- Closes the open end of a rope roller, so that rope grease and grit don't reach its bearing.
- The roller turns at up to 4,000 rpm; this part stands still on the axle.
- Datum: the outer face of the bearing's inner ring.
- The roller's end recess is 55 mm in diameter and 4 mm deep from the datum. Its floor and the bearing's outer ring lie level with the datum, and both turn.
- The axle is 20 mm in diameter for the first 1.5 mm, then smaller.
- A thin M16 nut, 24 mm across flats, presses the part against the inner ring, which may be touched up to 28 mm in diameter.
- 240 a year, fitted by hand.

Only the inner ring stands still, so the shield may touch nothing else. A nose 26.5 mm in diameter and 1 mm high bears on that ring and lifts the disc 1 mm clear of the turning outer ring and the recess floor.

The disc is 54 mm across and 3 mm thick. In the 55 mm recess that leaves a gap of 0.5 mm all round. It doesn't seal, but it keeps thick grease and grit from a straight way in, and it can't rub or heat up at speed. The whole part is 4 mm deep and so ends flush with the roller.

A bore of 20.2 mm centres it on the axle's last 1.5 mm. The part is round throughout, so it is turned from 6061 bar, parted off and faced. The nut's pressure passes straight through to the nose, and the outer edge has a 0.5 mm chamfer.

The part in build123d (millimetres):

```python
"""Grease shield."""

from collections import namedtuple
from build123d import *

Bearing = namedtuple("Bearing", "bore outer wide")
CARRYING_BEARING = Bearing(20, 47, 14)
LEAD_IN = 0.5
SHIELD_D, SHIELD_T, SHIELD_NOSE = 54, 4, 26.5


def outline(corners):
    """A sketch through corners (x, y), rounded where one is given as (x, y, radius)."""
    points = [c[:2] for c in corners]
    if sum(a[0] * b[1] - a[1] * b[0] for a, b in zip(points, points[1:] + points[:1])) < 0:
        points.reverse()
    with BuildSketch(mode=Mode.PRIVATE) as sketch:
        Polygon(*points, align=None)
        for x, y, radius in (c for c in corners if len(c) == 3):
            fillet(sketch.vertices().sort_by_distance((x, y, 0))[0], radius)
    return sketch.sketch


def turn(section):
    """Revolves a half section (radius, z) into the piece that is being built."""
    revolve(Plane.XZ * (outline(section) if isinstance(section, list) else section), Axis.Z)


def flange_contour(nose, d, thick, long):
    """A disc whose nose bears on a bearing's inner ring."""
    return [(nose / 2, 0), (nose / 2, long - thick), (d / 2, long - thick), (d / 2, long - LEAD_IN), (d / 2 - LEAD_IN, long)]


SHIELD_CONTOUR, SHIELD_BORE = flange_contour(SHIELD_NOSE, SHIELD_D, SHIELD_T - 1, SHIELD_T), CARRYING_BEARING.bore + 0.2

with BuildPart() as piece:
    turn([(SHIELD_BORE / 2, 0), *SHIELD_CONTOUR, (SHIELD_BORE / 2, SHIELD_T)])

result = piece.part
```
